A balloon gondola drops steel shot of 0.6 mm through a slot. This part slides under the slot to shut it. Distances run from the slot's middle, positive toward the actuator.

- Slot above: 32 mm across, 8 mm along the travel. Round it a seat of silicone sponge, 48 mm across, 24 mm along the travel and 3 mm thick, lies flush in the slot's face.
- Groove it runs in: 48.3 mm wide, 2.3 mm deep under the slot's face, open at both ends. Its floor is open from -20 to +8 mm, 40 mm across, for the shot to fall through; the blade rides on the ledges at either side.
- Actuator: an upright 4 mm pin at +81 mm when shut, in a fork 3.6 mm wide that ends 7 mm beyond the pin. It pulls 20 mm to open.
- Forces: 15 N to open, 10 N to shut. The shot presses with 3 N, and 29 N in a 10 g shock.
- No grain may pass when shut, even tilted or shaken. The slot must be wholly clear when open.
- Rain, dew and -55 C.
- 4 a year.

A grain must not get between blade and slot, so the gap has to stay well under 0.6 mm. A 2 mm blade in the 2.3 mm groove leaves 0.3, half a grain. A grain that the nose catches at the slot's edge as it shuts sinks into the sponge, where a hard edge could jam the blade. Stainless 304 sheet needs no paint, which would use up that gap and rub off.

The stroke sets the length. Of its 20 mm, 8 cross the slot and 1 leaves it clear, so 11 remain as overlap. The nose therefore lies at -15 mm when shut and at +5 when open, past the slot's edge at +4.

The width of 48 mm leaves 0.3 in the groove. The tail ends 6 mm beyond the pin, 1 mm short of the fork's end. The outline is laser-cut with 4 mm corners, and the eye is drilled to 4.2 mm for an easy fit on the pin.

CAD program (FreeCAD, mm):

```python
"""Gate blade."""

import FreeCAD as App
import Part
from FreeCAD import Vector

ORIFICE, STROKE = (32, 8), 20  # a slot across the blade, for S230 steel shot of 0.6 mm
BLADE_LAP = 11
BLADE_W, BLADE_T, BLADE_R, BLADE_EYE, BLADE_TAIL = 48, 2, 4, 4.2, 6
SOLENOID_AT = 160
PLUNGER_EYE = 59
BLADE_PIN = SOLENOID_AT - PLUNGER_EYE - STROKE
Z = Vector(0, 0, 1)


def holes(part, d, spots, deep, way=Z):
    """Holes that enter at spots and run along way."""
    return part.cut([Part.makeCylinder(d / 2, deep, Vector(*spot), way) for spot in spots])


def make_gate_blade():
    nose, tail = -ORIFICE[1] / 2 - BLADE_LAP, BLADE_PIN + BLADE_TAIL
    part = Part.makeBox(BLADE_W, tail - nose, BLADE_T, Vector(-BLADE_W / 2, nose, 0))
    corners = [e for e in part.Edges if e.BoundBox.ZLength > BLADE_T / 2]
    part = part.makeFillet(BLADE_R, corners)
    return holes(part, BLADE_EYE, [(0, BLADE_PIN, 0)], BLADE_T)


result = make_gate_blade()
Part.show(result)
```
